Inside the foot of a robot, a bundle of cables and an air hose rises along the turning axis. As the robot turns, the bundle twists. Something must keep it central.
- The bundle is 27 mm across, in a braided sleeve, and twists by 180° either way.
- It leaves upward through a round opening of 110 mm in a flat iron deck. The deck's underside is the datum.
- 51 mm above the datum it enters a steel duct of 65 mm bore. 506 mm above the datum it is tied on the axis, to the part that turns.
- Two M5 threads, 11 mm deep, are in that underside, 64 mm from the axis and 20 mm apart, reached from below.
- The bundle must not rub on the edge of the opening or of the duct, or wear on the guide.
- Dry, with some dust and grease.
- 40 needed a year.

A sleeve that twists against a metal edge wears through, so I make the guide of acetal, which is slippery and needs no grease. At 40 a year it is milled from 8 mm sheet; a mould would never pay.

It is a flat tongue, 101 × 60 mm, screwed under the deck by one end and reaching across the opening to the axis. The hole is 42 mm. That leaves the 27 mm bundle 7.5 mm all round, enough to twist freely and far from the edge of the 110 mm opening. The duct is nearer: a bundle that lies against the side of the hole reaches 21 mm from the axis, and the duct's wall stands at 32.5 mm, which leaves 11.5 mm if the bundle rises straight. The duct begins 51 mm higher, though, and a lean of 12° would use that up. So short and loose a hole doesn't prevent a lean, so the bundle must be drawn straight between the guide and the tie above. Whether it then stays clear of the duct's edge is still to be checked on the first robot, turned 180° either way. Both rims of the hole have a 2 mm chamfer, because the bundle bends as it enters. Beside the hole 9 mm of material remains, ample for a part that only steers cables.

CAD program (CadQuery, mm):

```python
"""Cable guide. Keeps the bundle near the turning axis, clear of the duct, and lets it twist. z = 0 is the deck's underside, and z points down"""

import cadquery as cq

EDGE = 2  # chamfer on both rims of the hole
CORNER_R = 12  # the tongue's corners
CLEARANCE = {3: 3.4, 4: 4.5, 5: 5.5, 6: 6.6, 8: 9, 10: 11, 12: 13.5, 16: 17.5, 20: 22}  # ISO 273
BRACKET_TO = 71
BRACKET_HOLE_X = 64
BRACKET_HOLE_GAP = 20
GUIDE_W, GUIDE_T, GUIDE_BORE = 60, 8, 42

guide = (
    cq.Workplane("XY")
    .box(BRACKET_TO + GUIDE_W / 2, GUIDE_W, GUIDE_T, centered=(True, True, False))
    .translate(((BRACKET_TO - GUIDE_W / 2) / 2, 0, 0))
    .edges("|Z")
    .fillet(CORNER_R)
    .faces(">Z")
    .workplane(origin=(0, 0, 0))
    .hole(GUIDE_BORE)
    .edges("%CIRCLE")
    .edges(cq.selectors.RadiusNthSelector(-1))
    .chamfer(EDGE)
    .faces(">Z")
    .workplane(origin=(0, 0, 0))
    .pushPoints([(BRACKET_HOLE_X, -BRACKET_HOLE_GAP / 2), (BRACKET_HOLE_X, BRACKET_HOLE_GAP / 2)])
    .hole(CLEARANCE[5])
)

result = guide
```
